Turns a motor's rotation into the 3.4 mm stroke of a small diaphragm pump.

- Datum: the motor shaft's axis, with x = 0 in the connecting rod's middle plane.
- Shaft: 3 mm in diameter, ending at x = 7, with a flat 0.25 mm deep on its last 6 mm.
- Rod: 5 mm thick, on a ball bearing of 10 mm bore and 4 mm width, centred on x = 0. The bearing is bonded on.
- A key reaches in radially at x = 5.3, through a 3.4 mm hole.
- Room: a 24 mm bore from x = −3.5 to 9. The part goes in from the +x end, rod already fitted.
- 5,000 rpm, 50 mNm peak torque, 20 N from the rod.
- About 4 g of rod and bearing circle with the pin and should be balanced.
- 1,000 a year.

Half the stroke sets the throw at 1.7 mm. The shaft's bore sits that far off the centre of a 9.96 mm journal, which leaves 0.04 mm for retaining compound and about 1.8 mm of wall at the thinnest place. An 11.2 mm shoulder stops the bearing.

The bore is blind. Its floor lands on the shaft's end and so puts the rod in its plane without a gauge; a 1.2 mm hole lets the air out. An M3 set screw at x = 5.3 bears on the flat. At 1.25 mm radius, 50 mNm is only 40 N.

The counterweight is a 19 mm disc, 5 mm thick, centred on the shaft and cut flat on the pin's side. The missing segment gives ⅔ × (9.5² − 5.2²)^1.5 × 5 × 0.0085 = 14 g·mm. Rod, bearing, journal and shoulder throw about 13 g·mm.

Brass makes that weight compact. The journal is turned first, then held to mill the counterweight.

CAD program (CadQuery, mm):

```python
"""Eccentric. Built about its journal, with z for the brief's x; the shaft's bore lies THROW toward -y, and its floor seats on the shaft's end."""

import math

import cadquery as cq

BREAK = 0.3  # chamfer on edges and lead-ins
THROW = 1.7
CASE_BACK = 6.5
BOND = 0.04  # play of the seats that retaining compound fills
BEARING_BORE = 10
BEARING_W = 4
JOURNAL_D = BEARING_BORE - BOND
SHAFT_BORE = 3.01
SHAFT_VENT_D = 1.2
SET_SCREW_X = 5.3
ROD_T = 5
SHOULDER_D, SHOULDER_T, WEIGHT_R, WEIGHT_FLAT, WEIGHT_T = 11.2, 1, 9.5, 5.2, 5
SHAFT_D = 3
SHAFT_L = 15
SHEET_T = 1.5
MOTOR_X = -CASE_BACK - SHEET_T
SHAFT_END_X = MOTOR_X + SHAFT_L


def weight_outline(plane):
    half_flat = math.sqrt(WEIGHT_R**2 - WEIGHT_FLAT**2)
    return (
        plane.moveTo(-half_flat, WEIGHT_FLAT)
        .threePointArc((0, -WEIGHT_R), (half_flat, WEIGHT_FLAT))
        .close()
    )


shoulder = BEARING_W / 2
journal = (
    cq.Workplane("XY", origin=(0, 0, -ROD_T / 2))
    .circle(JOURNAL_D / 2)
    .extrude(shoulder + ROD_T / 2)
    .faces("<Z")
    .edges()
    .chamfer(BREAK)
)
collar = cq.Workplane("XY", origin=(0, 0, shoulder)).circle(SHOULDER_D / 2).extrude(SHOULDER_T)
weight = weight_outline(
    cq.Workplane("XY", origin=(0, -THROW, shoulder + SHOULDER_T))
).extrude(WEIGHT_T)
set_screw = (
    cq.Workplane("YZ", origin=(0, -THROW, SET_SCREW_X))
    .circle(3 / 2)  # M3 set screw
    .extrude(-WEIGHT_R)
)
shaft_entry = cq.Plane(origin=(0, -THROW, -ROD_T / 2), xDir=(1, 0, 0), normal=(0, 0, -1))

eccentric = (
    journal.union(collar)
    .union(weight)
    .copyWorkplane(cq.Workplane(shaft_entry))
    .cskHole(SHAFT_BORE, SHAFT_D + 2 * BREAK, 90, depth=SHAFT_END_X + ROD_T / 2)
    .copyWorkplane(cq.Workplane(shaft_entry))
    .hole(SHAFT_VENT_D)
    .cut(set_screw)
)

result = eccentric
```
